In our switch's spring unit, two rods pull on a crank pin. They need an eye at their foot that swings on the pin.

The pin is 20 mm thick and runs in a wrapped bush, 23 mm outside and 25 long, which the eye has to hold. Crank webs stand on both sides, 30 mm apart. The rods are 6 mm bar of quenched and tempered 42CrMo4. They lie side by side along the pin, 12 mm between centres and square to it, and stay in the eye for good.

The rods pull with 1,910 N together at dead centre. When the crank strikes, the spring's swing also bends each rod at its root, with an estimated 9.5 N·m. At one end of the stroke a fixed stop pin comes within 21.9 mm of the crank pin's axis.

Expect 2,000 operations in a dry room. We build 300 units a year.

A plain ring does this job: 40 mm outside, which passes the stop pin with 1.9 mm to spare, and 29.5 long, so that it floats 0.5 mm between the webs. The bore is 23 mm for the bush.

The rods could be butted against the ring, but then the weld alone would take their bending. Instead each has a flat-bottomed seat, 6.1 mm in diameter, that starts 14 mm from the axis. It is 6 mm deep at the crown, and 2.5 mm of steel is left between it and the bore.

The spring's pull hardly stresses the ring: 1,910 N over two walls of 8.5 × 29.5 mm is under 4 MPa. Mild steel is strong enough for that, and it is the easier partner for welding to an alloy rod. How the seats hold under the blows is to be tested.

The ring is turned and its seats are milled. Welding so near a thin wall will distort the bore, so it is reamed for the bush afterwards, and the eye is zinc-plated together with its rods.

The model, in build123d:

```python
"""Spring eye."""

from build123d import *

RUNNING = 0.1
END_BUSH_D = 23
CHEEK_GAP = 43
SIDE_PLAY = 0.5
PLATE_T = 6
THROW_SEAT_L = CHEEK_GAP - 2 * (PLATE_T + SIDE_PLAY)
EYE_D = 40
SPRING_ROD_D = 6
SPRING_ROD_PITCH = 12
SPRING_ROD_START = 14

with BuildPart() as eye:
    with BuildSketch(Plane.YZ):
        Circle(EYE_D / 2)
        Circle(END_BUSH_D / 2, mode=Mode.SUBTRACT)
    extrude(amount=(THROW_SEAT_L - SIDE_PLAY) / 2, both=True)
    with BuildSketch(Plane.XY.offset(SPRING_ROD_START)):
        with GridLocations(SPRING_ROD_PITCH, 0, 2, 1):
            Circle((SPRING_ROD_D + RUNNING) / 2)
    extrude(amount=EYE_D, mode=Mode.SUBTRACT)

result = eye.part
```
